- Lower plate of a cargo quadcopter's body, 60 mm below an upper plate. Datum: body centre, nose toward -y, mm.
- Arm roots on the 45° diagonals: M4 at 221±13 out, ±8 across. Each arm lifts 79 N, 551 from the centre.
- Legs: M4 at (±135±20.5, 40±24.5). A hard landing pushes each leg up with 277 N at x = ±356.
- M3 through-screws: pillars (±76; -80, 45, 170); webs (±144; -120, -59, 2, 78, 120), (±26.5, ±79.5, ±132.5; -105.5), (±88, ±132; 166), (±135.1, -178.9), (±103.9, -210). Thread-forming 2.9 mm through-screws: covers (±161, ±85), (±126, -204), (±104, -236), (±56, -248), (±102, 209).
- Threads needed: M6 for tray posts (±158, ±120); M3 for the belly (±109; -176, -72, 98), power board (±54; -196, -236) and switch (±28.5, -172).
- Lead grommet: 8 mm hole at (0, -135).
- Cooling air and leads pass through. Outdoors, rain.
- 50 a year.

A hard landing decides: 277 N acts 356 - 135 = 221 mm outside the middle of a leg's screws, with 61 N m. Across 60 mm between the plates, that becomes 1.02 kN in the plane of this one, or 255 N at each of four screws. In 1.5 mm of 6061-T6 the hole's edge bears 255 / (4 x 1.5) = 43 MPa. An arm's lift gives less than half as much.

Laser cutting suits fifty plates with this many holes, and needs no tool. Anodising protects them from rain.

Material stays where the force runs: the windows leave an X of bars from root to root, and let air and leads through. Their corners have a 5 mm radius, which keeps stress down.

The sheet is too thin to tap, so the threads are pressed-in fasteners, in 8.7 mm holes for M6 and 4.2 mm for M3. The outline follows the hole groups, widest at the arm roots and narrower between them.

CAD program (build123d, mm):

```python
"""Lower plate, drawn about the body's centre in x and y, with z = 0 at its underside."""

import math
from build123d import *

PLATE = 1.5
BAY = 60  # clear height between the centre plates
LOWER_Z = 422
BAY_Z = LOWER_Z + PLATE
MID_Z = BAY_Z + BAY / 2
LOWER_PLAN = [(92, -255), (124, -230), (138, -188), (152, -188), (188, -152), (188, -116), (168, -110), (168, 110), (188, 116), (188, 152), (152, 188), (140, 188), (112, 221)]
WINDOW_R = 5
LOWER_WINDOWS = [[(60, 176), (60, 213)], [(36, 51), (100, 100), (116, 160)], [(0, 6), (32, 39)], [(0, -20), (60, -74), (60, -96)]]
LOWER_SIDE_WINDOWS = [[(68, 178), (114, 178), (102, 202), (68, 202)], [(16, -6), (66, 39), (106, 39), (106, 14), (70, -54)], [(80, -50), (112, 6), (138, 6), (138, -64), (96, -64)],
                      [(121, 21), (149, 21), (149, 59), (121, 59)], [(10, -112), (62, -112), (90, -148), (90, -160), (10, -160)], [(64, -172), (92, -172), (92, -188), (84, -198), (64, -198)]]
WEB_X = 152
WEB_SCREW_Z = 8
WEB_END = 6
FRONT_WEB, REAR_WEB = (-59, 61, 3, 42), (99, 42, 2, 32)  # middle, screw pitch, screws in a flange, lightening hole
CORNER_WEB, NOSE_WEB_AT, TAIL_WEB_AT = (0, 44, 2, 34), (214, 53), (110, 174)  # so that each root has a web on both sides: along and across a front arm; x and y
CROSS_WEB = (-97.5, 53, 6, 34)
CABLE_WAY_X, CABLE_WAY_D, CROSS_HOLE_X = 98, 34, 57
LEG_TIE_Y = 45
CRADLE_PILLARS = [(76, -80), (76, LEG_TIE_Y), (76, 170)]
LEAD_GROMMET_Y = -135
LEAD_GROMMET = (8, 4, 11, 2)
CLEAR = {3: 3.4, 4: 4.5, 5: 5.5, 6: 6.6}
CLINCH = {3: (4.2, 6.3, 1.5), 6: (8.7, 11, 4)}  # shank, body, height
STUD_D = 4.2
HEADINGS = (225, 315, 45, 135)  # front -x, front +x, rear +x, rear -x
ROOT_R = 221
ROOT_SCREW_X = 13
ROOT_SCREW_Y = 8
CHEEK_SCREWS, NOSE_SCREW, SIDE_SCREW, TAIL_SCREW = [(126, -204), (104, -236)], (56, -248), (161, -85), (102, 209)
BELLY_SCREWS = [(109, -176), (109, -72), (109, 98)]
BREAKER_Y = -172
BREAKER_EAR = 28.5
POWER_HOLES = (54, 20)
POWER_Y = -216
LEG_Y = 40
BULKHEAD = (50, 60, 1)
BULKHEAD_X = 135
LEG_SPACER_AF = 7  # four threaded spacers are bonded flat on the bulkhead's walls and screwed to the upper plate, so that a leg comes off by itself
LEG_BOLT = (BULKHEAD[0] / 2 - BULKHEAD[2] - LEG_SPACER_AF / 2, 24.5)
POST_X, POST_Y = 158, 120
ADD = Mode.ADD
CUT = Mode.SUBTRACT
LOW = (Align.CENTER, Align.CENTER, Align.MIN)
UP = (0, 0, 1)


def sin(angle):
    return math.sin(math.radians(angle))


def cos(angle):
    return math.cos(math.radians(angle))


def both(points):
    """Each point and its twin across x = 0."""
    return [(side * p[0], *p[1:]) for p in points for side in (1, -1)]


def four(x, y):
    return [(x, y), (-x, y), (-x, -y), (x, -y)]


def whole(half):
    """A closed outline from its +x half."""
    return [*half, *[(-x, y) for x, y in reversed(half) if x]]


def spot(place, x=0, y=0, z=0):
    return tuple((place * Pos(x, y, z)).position)


def facing(point, direction):
    """A place whose z axis points along direction."""
    return Location(Plane(point, z_dir=direction))


def profile(plane, points, grow=0, radius=0):
    with BuildSketch(plane) as sketch:
        turn = sum(a[0] * b[1] - a[1] * b[0] for a, b in zip(points, [*points[1:], points[0]]))
        Polygon(*(points if turn > 0 else points[::-1]), align=None)
        if grow:
            offset(amount=grow, kind=Kind.INTERSECTION)
        if radius:
            fillet(sketch.vertices(), radius)
    return sketch.sketch


def prism(plane, points, start, end, mode=ADD, grow=0, radius=0):
    extrude(profile(plane.offset(start), points, grow, radius), amount=end - start, dir=plane.z_dir, mode=mode)


def prisms(plane, outlines, start, end, mode=ADD, radius=0):
    extrude([profile(plane.offset(start), points, radius=radius).face() for points in outlines], amount=end - start, dir=plane.z_dir, mode=mode)


def rods(d, points, direction, length, mode=ADD):
    with Locations(*[facing(p, direction) for p in points]):
        Cylinder(d / 2, length, align=LOW, mode=mode)


def pins(d, points, z0, z1, mode=ADD):
    rods(d, [(x, y, z0) for x, y in points], UP, z1 - z0, mode)


def web_layout(web):
    """A web's length, where its screws lie along it, and its lightening holes."""
    _, pitch, count, hole = web
    screws = [(k - (count - 1) / 2) * pitch for k in range(count)]
    holes = [(hole, both([(CROSS_HOLE_X, 0)])), (CABLE_WAY_D + 1, both([(CABLE_WAY_X, 0)]))] if web is CROSS_WEB else [(hole, [(x + pitch / 2, 0) for x in screws[:-1]])]
    return (count - 1) * pitch + 2 * WEB_END, screws, holes


def standing(x, y, heading):
    """A web's place: its back stands at x, y, and its flanges point along the heading."""
    return Location(Plane((x, y, MID_Z), x_dir=(-sin(heading), cos(heading), 0), z_dir=(cos(heading), sin(heading), 0)))


WEBS = {"Front web": (FRONT_WEB, [standing(side * WEB_X, FRONT_WEB[0], 90 + 90 * side) for side in (1, -1)]),
        "Rear web": (REAR_WEB, [standing(side * WEB_X, REAR_WEB[0], 90 + 90 * side) for side in (1, -1)]),
        "Cross web": (CROSS_WEB, [standing(0, CROSS_WEB[0], 270)]),
        "Corner web": (CORNER_WEB, [*[standing(*spot(Rot(0, 0, h), NOSE_WEB_AT[0], side * NOSE_WEB_AT[1])[:2], h) for h, side in zip(HEADINGS, (1, -1))],
                                    *[standing(x, y, 270) for x, y in both([TAIL_WEB_AT])]])}
WEB_SCREWS = [spot(place, x, 0, WEB_SCREW_Z)[:2] for web, places in WEBS.values() for place in places for x in web_layout(web)[1]]
ROOT_SCREWS = [spot(Rot(0, 0, h), ROOT_R + x, y)[:2] for h in HEADINGS for x, y in four(ROOT_SCREW_X, ROOT_SCREW_Y)]
POSTS = [(POST_X * math.copysign(1, cos(h)), POST_Y * math.copysign(1, sin(h))) for h in HEADINGS]
PILLARS = both(CRADLE_PILLARS)
LEG_BOLTS = [(side * BULKHEAD_X + x, LEG_Y + y) for side in (1, -1) for x, y in four(*LEG_BOLT)]
BREAKER_STUDS = both([(BREAKER_EAR, BREAKER_Y)])
SIDE_SCREWS = [SIDE_SCREW, (SIDE_SCREW[0], -SIDE_SCREW[1])]
SHELL_SCREWS = both([*CHEEK_SCREWS, NOSE_SCREW, *SIDE_SCREWS, TAIL_SCREW])
POWER_STUDS = [(x, POWER_Y + y) for x, y in four(*POWER_HOLES)]
LOWER_PRESSED = [(CLINCH[6][0], POSTS), (CLINCH[3][0], both(BELLY_SCREWS)), (STUD_D, POWER_STUDS + BREAKER_STUDS)]


def flat_plate(plan, windows, holes, thickness, radius=4):
    with BuildPart() as plate:
        prism(Plane.XY, plan, 0, thickness, radius=radius)
        if windows:
            prisms(Plane.XY, windows, 0, thickness, CUT, WINDOW_R)
        for d, points in holes:
            pins(d, points, 0, thickness, CUT)
    return plate.part


def paired(windows):
    return [[(side * x, y) for x, y in window] for window in windows for side in (1, -1)]


holes = [(CLEAR[4], ROOT_SCREWS + LEG_BOLTS), (CLEAR[3], PILLARS + WEB_SCREWS + SHELL_SCREWS), (LEAD_GROMMET[0], [(0, LEAD_GROMMET_Y)]), *LOWER_PRESSED]

result = flat_plate(whole(LOWER_PLAN), [*map(whole, LOWER_WINDOWS), *paired(LOWER_SIDE_WINDOWS)], holes, PLATE)
```
